Two nozzles at the back of a drone's tank need a common holder that also feeds them.

It sits against the tank's flat, vertical rear face. There are two M4 threaded inserts in that face, 24 mm apart on a level line; take the point midway between them as datum. Moulding shrinkage can put them 0.6 mm out of place. Screws are 30 mm long with 9 mm washers, and want about 5 mm of thread.

Liquid arrives from one side, level and parallel to the face, 8.5 mm below the datum, through an M10 x 1 fitting. Both nozzles have the same thread. All three threads are 9.5 mm long and seal on washers 13 mm across. The nozzles point down, 35° to the rear and 18° outward, one each way.

Flow is 1.6 L/min at 3 bar, of pesticide or fertiliser in water. Frost-free use outdoors. 300 a year.

Three threaded ports at three angles, at 300 a year, suit a block milled from bar. Acetal takes clean threads, doesn't corrode and stands most spray mixtures, though not strong acids.

The block is 24 mm thick, 66 mm wide and 34 mm high. With a washer, that thickness leaves 5.2 mm of the 30 mm screws in the tank. Their holes are 5.5 mm, which gives 0.75 mm of room all round for inserts out of place.

One 5 mm gallery, drilled 46 mm deep from the inlet's end, feeds both nozzles and needs no plug at the far end. At 1.6 L/min the liquid moves at 1.4 m/s, so hardly any pressure is lost. Between the gallery and the screw holes 3.2 mm of material remains.

Each nozzle has its own slanted facet, square to its aim, so its washer seals flat. The facets lie 17 mm from the gallery's axis, which leaves room for ports 10 mm deep.

CAD program (FreeCAD, mm):

```python
"""Spray bar. The origin lies in the face against the tank, 28.5 below the brief's datum; X points into the tank and Z up."""

import FreeCAD as App
import Part
from FreeCAD import Vector

PORT_D = 10
HOSE_BORE = 5
FOOT_HOLE = 5.5
BAR_T = 24
BAR_L = 66
BAR_H = 34
BAR_SCREW = (12, 28.5)
GALLERY_X, GALLERY_Z, GALLERY_L = -9, 20, 46
PORT_DEPTH = 10
NOZZLE_Y = 10
NOZZLE_DROP = 17
NOZZLE_BACK = 35
NOZZLE_SPREAD = 18
X, Y, Z = Vector(1, 0, 0), Vector(0, 1, 0), Vector(0, 0, 1)


def facing(point, way):
    """A place at point whose Z looks along way."""
    return App.Placement(point, App.Rotation(Z, way))


def hole(place, d, depth):
    """A flat-bottomed hole below place."""
    return Part.makeCylinder(d / 2, depth, Vector(0, 0, -depth)).transformed(place.toMatrix())


BAR_INLET = facing(Vector(GALLERY_X, BAR_L / 2, GALLERY_Z), Y)
BAR_PORTS = [
    App.Placement(
        Vector(GALLERY_X, side * NOZZLE_Y, GALLERY_Z),
        App.Rotation(Y, NOZZLE_BACK) * App.Rotation(X, side * NOZZLE_SPREAD),
    )
    * App.Placement(Vector(0, 0, -NOZZLE_DROP), App.Rotation())
    for side in (-1, 1)
]

bar = Part.makeBox(BAR_T, BAR_L, BAR_H, Vector(-BAR_T, -BAR_L / 2, 0))
bar = bar.cut([hole(BAR_INLET, HOSE_BORE, GALLERY_L), hole(BAR_INLET, PORT_D, PORT_DEPTH)])
for side, port in zip((-1, 1), BAR_PORTS):
    # The corner below the port's plane comes off
    corner = Part.makeBox(2 * BAR_L, 2 * BAR_L, BAR_L, Vector(-BAR_L, -BAR_L, -BAR_L))
    bar = bar.cut(corner.transformed(port.toMatrix()))
    outward = port * App.Placement(Vector(0, 0, 0), App.Rotation(X, 180))
    bar = bar.cut([hole(outward, d, depth) for d, depth in ((HOSE_BORE, NOZZLE_DROP), (PORT_D, PORT_DEPTH))])
    bar = bar.cut(hole(facing(Vector(-BAR_T, side * BAR_SCREW[0], BAR_SCREW[1]), Vector(-1, 0, 0)), FOOT_HOLE, BAR_T))

result = bar.removeSplitter()
Part.show(result)
```
